The chassis of a robot's right hand. Datum: the wrist yaw axis (z, to the back of the hand), x to the fingers, y to the thumb's side.
- Wrist: two 3 x 10 x 4 bearings on the yaw axis, outer faces at z ±15.5. Two 0.8 mm cords pull at x -3.6, y ±14, up to 490 N each at stall.
- Fingers: forks 7 mm wide on 3 x 14 pins, axes parallel to z at x, y = (84, 30), (87, 10), (85, -10), (84, -30), middles at z 0.
- Thumb: the same fork, on an axis along x at y 33, z -21, middle at x 10.
- Eight micro servos, 23 x 12 x 25 mm, shafts toward the palm at x 26.2 and 61.8, y ±9 and ±27. Each winds a 0.6 mm tendon on an 8 mm drum, 23.85 mm above the servo's bottom; two go to each finger's knuckle.
- Five return springs, 5 mm across and 27.5 long when fitted, drawn out by up to 20 mm.
- Nine 2 mm guide tubes from the forearm end here: four for the fingers, five for the thumb. A tenth leads the thumb spring's cord away.
- A 16 x 68 board over the servos, with a lead of three AWG24 wires from the forearm, and two covers.
- 20 a year.

Everything in the hand hangs on this piece, so I make it as one body. Its pockets, lanes and slanted tube holes could hardly be milled, and sintered PA12 takes them all.

The core is a slab 11.2 mm thick. The servos sit upside down in it, 10 mm deep, with windows for their plugs. Their columns stand 18 mm apart, and the springs lie between and beside them. Each spring hooks over a notched fin at one end of its lane, so it needs no screw.

A 3 mm wall at the front guides the knuckle tendons, and the guide tubes butt on steps there and in a cup beside the thumb.

Finger and thumb tongues are 6.4 mm wide, which leaves 0.3 mm at each side of their forks.

The yaw cords pull on two horns that point along them, each with a steel pin through a slot, so the cord's eye bears on steel.

Seven pin holes and both bearing seats are reamed, because sintering alone is too rough for press fits.

The model, in CadQuery:

```python
"""Right palm frame. It is drawn as the left one, with the thumb at -y, and mirrored at the end."""

import math
import cadquery as cq

BOTH = (-1, 1)
PLAY = 0.2  # a side, in servo pockets
TIGHT = 0.05  # on the diameter, where pins, bearings and splines are pressed into prints
LEAD_IN = 0.4
SMALL = (2.2, 2.5, 1.7, 4.8)
SCREW_L = 9.5
SHORT_SCREW_L = 6.5
SCREW_SEAT = 3  # plastic under a head
WRIST_BEARING = (3, 10, 4)  # 623
MICRO_NOSE, MICRO_TAIL, MICRO_W = 6, 17, 12
MICRO_H = 25
SPOOL_DRUM = 8
SPOOL_Z = 22.3
TENDON_D = 0.6
TENDON_HOLE, TUBE_SOCKET = 1.2, 2.1
SPOOL_R = (SPOOL_DRUM + TENDON_D) / 2
SPOOL_FLANGE, SPOOL_GROOVE_W = 0.8, 1.5  # the dead turn and the working turn lie side by side on the drum
SPOOL_GROOVE = SPOOL_Z + SPOOL_FLANGE + SPOOL_GROOVE_W / 2
YAW_HORN = (-3.6, 14)
YAW_HORN_R, YAW_HORN_ROOT, YAW_HORN_Z, YAW_HORN_SLOT = 3.2, ((12, 17.6), 6), (-3, 5), (0.4, 1.6)
PALM_FRONT = 77
PALM_SLAB = (-2, 9.2)
PALM_SERVO_Z = 8  # the servos hang from here, spools toward the palm
PALM_COLUMNS = (-27, -9, 9, 27)
PALM_SPOOLS = (26.2, 61.8)
PALM_BOARD_T = 1
PALM_BOARD_Z = 11.3
PALM_BOARD_HOLES = [(0, s * 31.2) for s in BOTH]
PALM_PEG = 2
LUG = (9.2, 15.5)  # faces of the two wrist lugs
SPRING_LANES = {"thumb": -36, "index": -18, "middle": 0, "ring": 18, "little": 36}
SPRING_D = 5
SPRING_WIRE = 0.5
LANE_START, LANE_END, LANE_W, SPRING_Z, SPRING_HOOK = 19.3, 73, 5.8, 7.7, 2.2
BACK_SCREWS = [(71.3, -11.8), (71.3, 11.8), (15, 29)]  # between the guide tubes
PALM_SCREWS = [(74, -20), (74, 20), (16, 23)]
PALM_SCREW_Z = -18
FINGERS = {"index": (84, -30), "middle": (87, -10), "ring": (85, 10), "little": (84, 30)}
THUMB_AT = (10, -33, -21)
THUMB_CUP = (-23.4, -21.3)  # in which the thumb's five guide tubes end
TONGUE_W = 6.4
TONGUE_R = 6.2
TENDON_WAY = 1.6
PIN_D = 3
SKETCH_ON = {"x": "YZ", "y": "ZX", "z": "XY"}
ALONG = {"x": (1, 0, 0), "y": (0, 1, 0), "z": (0, 0, 1)}


def cut(part, *tools):
    for tool in tools:
        part = part.cut(tool)
    return part


def seat(at, z_dir, x_dir=(1, 0, 0)):
    """A place with its Z along z_dir."""
    return cq.Location(cq.Plane(at, x_dir, z_dir))


def put(place, tool):
    return cq.Workplane(obj=tool.val().moved(place))


def level(axis, height):
    return cq.Workplane(SKETCH_ON[axis], origin=tuple(height * v for v in ALONG[axis]))


def block(x0, x1, y0, y1, z0, z1):
    return (
        cq.Workplane("XY")
        .box(abs(x1 - x0), abs(y1 - y0), abs(z1 - z0), centered=False)
        .translate((min(x0, x1), min(y0, y1), min(z0, z1)))
    )


def rod(d, start, end):
    start = cq.Vector(start)
    way = cq.Vector(end) - start
    return cq.Workplane(obj=cq.Solid.makeCylinder(d / 2, way.Length, start, way))


def disc(axis, d, a, b, at=(0, 0)):
    """A cylinder along an axis from a to b; at holds the other two coordinates."""
    return level(axis, a).moveTo(*at).circle(d / 2).extrude(b - a)


def pad(axis, u0, u1, v0, v1, a, b, radius):
    """A rectangle in the other two coordinates, with round corners, extruded from a to b."""
    return (
        level(axis, a)
        .center((u0 + u1) / 2, (v0 + v1) / 2)
        .rect(u1 - u0, v1 - v0)
        .extrude(b - a)
        .edges("|" + axis.upper())
        .fillet(radius)
    )


def lobe(axis, p, r, q, s, a, b):
    """Two circles, of radius r at p and s at q, with their tangents, extruded from a to b."""
    heading, opening = math.atan2(q[1] - p[1], q[0] - p[0]), math.acos((r - s) / math.dist(p, q))

    def on(c, radius, turn):
        return c[0] + radius * math.cos(heading + turn), c[1] + radius * math.sin(heading + turn)

    return (
        level(axis, a)
        .moveTo(*on(p, r, opening))
        .threePointArc(on(p, r, math.pi), on(p, r, -opening))
        .lineTo(*on(q, s, -opening))
        .threePointArc(on(q, s, 0), on(q, s, opening))
        .close()
        .extrude(b - a)
    )


def turned(profile):
    """A profile of (radius, height), revolved about Z."""
    return (
        cq.Workplane("XZ")
        .polyline(profile)
        .close()
        .revolve(360, (0, 0, 0), (0, 1, 0))
        .rotate((0, 0, 0), (0, 0, 1), 40)
    )


def polar(radius, degrees):
    return radius * math.cos(math.radians(degrees)), radius * math.sin(math.radians(degrees))


def screw_hole(place, size, grip=SCREW_SEAT, length=SCREW_L, above=60):
    """For a thread-forming screw whose head bears at place: room for the driver, clearance through the grip, then the pilot."""
    _, clear, pilot, head = (d / 2 for d in size)
    steps = [(0, above), (head, above), (head, 0), (clear, 0), (clear, -grip - 0.1), (pilot, -grip - 0.6), (pilot, -length - 1),
             (0, -length - 1)]
    return put(place, turned(steps))


def bore(place, d, depth):
    """A blind hole down from place, with a lead-in."""
    r = d / 2
    return put(place, turned([(0, 0.1), (r + LEAD_IN, 0.1), (r, 0.1 - LEAD_IN), (r, -depth), (0, -depth)]))


def stub(place, d, length):
    """A spigot standing on place, with a lead-in."""
    r = d / 2
    return put(place, turned([(0, -0.5), (r, -0.5), (r, length - LEAD_IN), (r - LEAD_IN, length), (0, length)]))


def micro_room(place):
    """The pocket of a micro servo, and the window under its socket."""
    y = MICRO_W / 2 + PLAY
    return [put(place, block(-MICRO_NOSE - PLAY, MICRO_TAIL + PLAY, -y, y, 0, MICRO_H)),
            put(place, block(-MICRO_NOSE + 2, MICRO_TAIL - 2, 1.5 - y, y - 1.5, -3, 1))]


def tie_bar(place, length):
    """A bar that stands out from a wall along X, under the leads that are tied to it at place."""
    return put(place, block(-length, 2.5, -1.5, 1.5, -4, -1.6))


def tube_end(mouth, step, way_out):
    """A guide tube butts on the step; only its tendon goes on."""
    return rod(TUBE_SOCKET, mouth, step), rod(TENDON_HOLE, step, way_out)


PALM_MICROS = [[seat((x, y, PALM_SERVO_Z), (0, 0, -1), (way, 0, 0)) for x, way in zip(PALM_SPOOLS, (1, -1))] for y in PALM_COLUMNS]
KNUCKLE_TENDON_Z, CURL_TUBE_Z, CURL_TUBE_END = PALM_SERVO_Z - SPOOL_GROOVE, -12.5, PALM_FRONT - 2.5
THUMB_HOLES = [(THUMB_CUP[0] + u, THUMB_CUP[1] + v) for u, v in (polar(1.75, turn) for turn in (36, -36, 180, -108, 108))]
THUMB_TUBE_END = THUMB_AT[0] + TONGUE_W / 2 - 1.2
PALM_TIE = seat((14.5, -14.7, PALM_SLAB[1] + 1.6), (0, 0, 1), (-1, 0, 0))
PALM_BOARD_SEAT = cq.Location((sum(PALM_SPOOLS) / 2, 0, PALM_BOARD_Z))
PALM_SCREW_SEATS = [seat((*p, PALM_SCREW_Z - 2.5), (0, 0, -1)) for p in PALM_SCREWS]
BACK_SCREW_SEATS = [seat((*p, PALM_SLAB[1] - 2), (0, 0, -1)) for p in BACK_SCREWS]


def make_palm_frame():
    low, high = PALM_SLAB
    thumb_x, *thumb = THUMB_AT
    part = (
        level("x", 18)
        .polyline([(-38, low), (38, low), (38, 5), (34, high), (-34, high), (-38, 5)])
        .close()
        .extrude(PALM_FRONT - 18)
        .union(pad("z", 11, 19, -32.5, 32.5, low, high, 3))
        .union(pad("x", -26, 26, -LUG[1], LUG[1] - 1, 13, 19, 3))  # root wall
        .union(pad("x", -38.5, 38.5, -15, low + 2, PALM_FRONT - 3, PALM_FRONT, 4))  # tendon guide wall
        .union(pad("x", -36.2, 36.2, PALM_SCREW_Z, -10, PALM_FRONT - 3, PALM_FRONT, 2))
    )
    for p in PALM_SCREWS:
        part = part.union(disc("z", 5, PALM_SCREW_Z, low + 1, p))
    for s in BOTH:
        tip, ((x, y), radius) = (YAW_HORN[0], s * YAW_HORN[1]), YAW_HORN_ROOT
        part = (
            part.union(lobe("z", (0, 0), 8, (8, 0), 11, s * LUG[0], s * LUG[1]))
            .cut(bore(seat((0, 0, s * LUG[1]), (0, 0, s)), WRIST_BEARING[1] - TIGHT, WRIST_BEARING[2]))
            .cut(disc("z", 7.5, s * LUG[0], s * LUG[1]))
            .union(lobe("z", tip, YAW_HORN_R, (x, s * y), radius, *YAW_HORN_Z))
            .cut(bore(cq.Location((*tip, YAW_HORN_Z[1])), PIN_D - TIGHT, 9))
            .cut(block(tip[0] - 5, tip[0] + 2.7, s * 9, s * 20, *YAW_HORN_SLOT))
        )
    part = (
        part.cut(pad("x", -20, 20, 0.2 - LUG[0], low - 0.1, 10, 20, 2))  # way for the guide tubes
        .cut(block(10, 18.5, -18.3, -11.1, YAW_HORN_Z[1], 20))
        .cut(block(18, 20, -17, -12, high, 20))  # way for the lead
        .union(tie_bar(PALM_TIE, 5))
        .union(lobe("x", thumb, TONGUE_R - 0.7, (-25, -12), 5, thumb_x - TONGUE_W / 2, thumb_x + TONGUE_W / 2))
        .union(block(thumb_x - TONGUE_W / 2, 16, -29, -21, -13, low + 1))
        .union(disc("x", 8, thumb_x - 1, thumb_x + TONGUE_W / 2, THUMB_CUP))
        .cut(disc("x", PIN_D - TIGHT, 0, 18, thumb))
        .cut(disc("x", 5.6, 0, THUMB_TUBE_END, THUMB_CUP))
    )
    part = cut(part, *[disc("x", TENDON_HOLE, 0, 18, p) for p in THUMB_HOLES])
    for (x, y), column in zip(FINGERS.values(), PALM_COLUMNS):
        mouth, step, way_out = (curl_way(y, CURL_TUBE_END + more) for more in (-2.5, 0, 4))
        part = (
            part.union(block(PALM_FRONT - 1, x, y - 5.5, y + 5.5, -TONGUE_W / 2, TONGUE_W / 2))
            .union(disc("z", 11, -TONGUE_W / 2, TONGUE_W / 2, (x, y)))
            .union(rod(TUBE_SOCKET + 1.8, mouth, curl_way(y, CURL_TUBE_END + 1)))
        )
        part = cut(part, bore(cq.Location((x, y, TONGUE_W / 2)), PIN_D - TIGHT, 10), *tube_end(mouth, step, way_out),
                   *[disc("x", TENDON_HOLE, 70, 80, (v, KNUCKLE_TENDON_Z)) for v in knuckle_guides(column)])
    part = cut(part, *[tool for pair in PALM_MICROS for place in pair for tool in micro_room(place)])
    for name, y in SPRING_LANES.items():
        part = (
            part.cut(block(LANE_START, LANE_END, y - LANE_W / 2, y + LANE_W / 2, SPRING_Z - SPRING_D / 2 - 0.3, 12))
            .union(put(spring_seat(name), spring_peg()))
        )
        if name in FINGERS:
            start, end = cq.Vector(LANE_END, y, SPRING_Z), cq.Vector(PALM_FRONT, FINGERS[name][1], SPRING_Z)
            more = (end - start) * 0.125
            part = part.cut(rod(TENDON_WAY, start - more, end + more))
        else:
            part = part.union(lobe("x", (y, SPRING_Z), TUBE_SOCKET / 2 + 0.85, (y + 4, 4), 2.5, LANE_START - 4, LANE_START))
            part = cut(part, *tube_end(*[(LANE_START + x, y, SPRING_Z) for x in (-4, -1.5, 0)]))
    for p in PALM_BOARD_HOLES:
        post = PALM_BOARD_SEAT * cq.Location((*p, 0))
        part = (
            part.union(put(post, disc("z", 3.4, high - PALM_BOARD_Z, 0)))
            .union(stub(post, PALM_PEG, PALM_BOARD_T - 0.1))
        )
    return cut(part, *[screw_hole(place, SMALL, 2, SHORT_SCREW_L, 30) for place in BACK_SCREW_SEATS],
               *[screw_hole(place, SMALL, 2.5) for place in PALM_SCREW_SEATS])


def spring_seat(name):
    """A finger's spring is hooked at the rear of its lane, the thumb's at the front."""
    x, way = (LANE_START, 1) if name in FINGERS else (LANE_END, -1)
    return seat((x + SPRING_HOOK * way, SPRING_LANES[name], SPRING_Z), (way, 0, 0), (0, 0, 1))


def spring_peg():
    """A notched fin at the end of the lane. The eye of the spring's hook drops over its nose, and is drawn down into the notch."""
    return (
        disc("z", SPRING_D - 2 * SPRING_WIRE - 0.1, -SPRING_HOOK - 0.1, 3.2)
        .intersect(block(-2, 2, -1, 1, -3, 4))
        .union(block(-SPRING_D / 2 - 0.5, 0, -1, 1, -SPRING_HOOK - 0.1, 0))
        .cut(lobe("y", (0.15, 0), 0.55, (-0.8, 2.5), 0.6, -2, 2))
    )


def curl_way(y, x):
    """A finger's guide tube runs between two servo columns, then slants through the guide wall to the finger at y."""
    lane = math.copysign(18 if abs(y) > 20 else 1.3, y)
    return x, lane + (y - lane) * max(x - 64, 0) / (PALM_FRONT - 64), CURL_TUBE_Z


def knuckle_guides(column):
    """Where the rear and the front servo's tendons pass the guide wall: outside and inside of their column."""
    return column + math.copysign(SPOOL_R + 1.2, column), column - math.copysign(SPOOL_R - 2, column)


piece = make_palm_frame()

result = piece.mirror("XZ")
```
